Between a plastic propeller hub and the pointed nut that clamps it, an octocopter needs a washer on each of its eight rotors, 1,200 a year. The hub is 21.5 mm across with a flat face. The nut's flat base is 14.6 mm across, and both sit on an M6 stud. The rotor makes up to 15 N of thrust and 0.36 N·m at 6,500 rpm, so the washer must run true. It is handled at every propeller change and lives outdoors.

The nut alone would press on about 139 mm² of soft plastic. Carried out to the hub's full 21.5 mm, the washer spreads the same clamping force over 333 mm², so the pressure falls to two fifths.

I turn it from 6061 aluminium bar. Bore, rim and one face come from the same chucking, which keeps it concentric at 6,500 rpm, and the seat is faced afterwards. Black anodising protects it outdoors.

It is 2.5 mm thick. The rim stands straight for 1 mm, so there is no knife edge to cut fingers or the hub, and then tapers to 16.6 mm at the top. That leaves a 1 mm ledge round the nut's base and takes off metal where it carries little. The 6.2 mm bore slips over the M6 thread by hand.

CAD program (FreeCAD, mm):

```python
"""Propeller washer."""

import FreeCAD as App
import Part
from FreeCAD import Vector

HUB_D = 21.5
WASHER_HEIGHT = 2.5
SPINNER_D = 14.6


def half_section(points):
    """A turned piece's half section, from (radius, height) corners."""
    corners = [Vector(r, 0, z) for r, z in points]
    return Part.Face(Part.makePolygon(corners + corners[:1]))


WASHER_OUTSIDE, WASHER_BORE = [(HUB_D / 2, 0), (HUB_D / 2, 1), (SPINNER_D / 2 + 1, WASHER_HEIGHT)], 6.2

section = half_section([(WASHER_BORE / 2, 0), *WASHER_OUTSIDE, (WASHER_BORE / 2, WASHER_HEIGHT)])
washer = section.revolve(Vector(0, 0, 0), Vector(0, 0, 1), 360)

result = washer
Part.show(result)
```
